A router's spindle lies in an open clamp body, and this piece closes over it and grips. The spindle is 80 mm in diameter, weighs 5.3 kg and sees 150 N of cut.

Work from the body's front face. The spindle's axis is 29 mm behind it, in a bore of 80.1 mm. The body is 100 mm wide and 20 mm thick. It has M5 threads, 12 mm deep, 41 mm to either side of the centre and half-way up. The screws are M5 x 25 with low heads, 9 mm across, and should engage about 10 mm. They are tightened from the front to 2 N m, which gives some 2,000 N each.

The spindle goes in from above. The grip must come from the spindle, never from the cap closing on the body. 600 a year.

The risk is bending. If the spindle pushes at the middle of the cap while the screws pull far outside, the thin bridge yields. The body's face lies only 29 mm ahead of the axis, so the cap's arc reaches 27 mm to each side. Once the bridge has flexed by about 0.01 mm, the spindle bears near the arc's ends, the contact force points almost at the screws, and the bridge works like a strap.

With a cap 19 mm thick the bridge is 8.45 x 20 mm. Its pull is 2,000 x 27.1/29.5 = 1,840 N, or 11 MPa. If the contact spreads inward and leaves a 3 mm lever, bending adds 2,000 x 3/238 = 25 MPa. 6061-T6 yields at about 276.

The arc's centre is 29.5 mm behind the cap's face, 0.5 more than the body's. The joint therefore stays open on a spindle. Counterbores 4 mm deep leave 15 mm under the heads, so the screws engage 10 mm less the open gap.

It is milled from bar, bored with a 1 mm lead-in at the top, then stood up for the screw holes.

The model, in build123d:

```python
"""Clamp cap. The face toward the clamp lies on y = 0. On a spindle its screws take 2 N m at most.
It bears near the ends of its arc, close to the screws, so that the bridge is pulled like a strap and hardly bent."""

from build123d import *

M5, M4, M3 = 5, 4, 3
CLEAR = {M5: 5.5, M4: 4.5, M3: 3.4}
LOW_BORE_D = 10
CLAMP_W = 100
CLAMP_T = 20
CLAMP_BORE, CLAMP_LEAD_IN, CLAMP_SQUEEZE = 80.1, 1, 0.5  # a slip fit on an 80 mm spindle; the empty cap closes 0.5 further
CLAMP_BORE_Y = 55
CLAMP_SPLIT = 84
CLAMP_CAP_T = 19
CLAMP_SCREW_X = 41
CLAMP_SCREW_SINK = 4
CAP_BORE_Y = CLAMP_BORE_Y - CLAMP_SPLIT - CLAMP_SQUEEZE


def handed(points, hand):
    return [(hand * x, *rest) for x, *rest in points]


def symmetric(half):
    """A closed outline from its right half."""
    return half + handed(half[::-1], -1)


def outline(corners):
    """The face inside corners (x, y, radius)."""
    turning = sum(a[0] * b[1] - a[1] * b[0] for a, b in zip(corners, corners[1:] + corners[:1]))
    with BuildSketch() as face:
        Polygon(*[c[:2] for c in (corners if turning > 0 else corners[::-1])], align=None)
        for x, y, r in corners:
            if r:
                fillet(face.vertices().sort_by_distance((x, y, 0))[0], r)
    return face.sketch


def spindle_bore():
    """With its lead-in at the top."""
    r = CLAMP_BORE / 2
    with BuildPart() as bore:
        with BuildSketch(Plane.XZ):
            Polygon((0, 0), (r, 0), (r, CLAMP_T - CLAMP_LEAD_IN), (r + CLAMP_LEAD_IN, CLAMP_T), (0, CLAMP_T), align=None)
        revolve(axis=Axis.Z)
    return bore.part


blank, bore = outline(symmetric([(CLAMP_W / 2, 0, 0), (CLAMP_W / 2, CLAMP_CAP_T, 0)])), spindle_bore()
with BuildPart() as cap:
    extrude(blank, amount=CLAMP_T)
    with Locations((0, CAP_BORE_Y)):
        add(bore, mode=Mode.SUBTRACT)
    with Locations(*[Location((s * CLAMP_SCREW_X, CLAMP_CAP_T, CLAMP_T / 2), (-90, 0, 0)) for s in (-1, 1)]):
        CounterBoreHole(CLEAR[M5] / 2, LOW_BORE_D / 2, CLAMP_SCREW_SINK)

result = cap.part
```
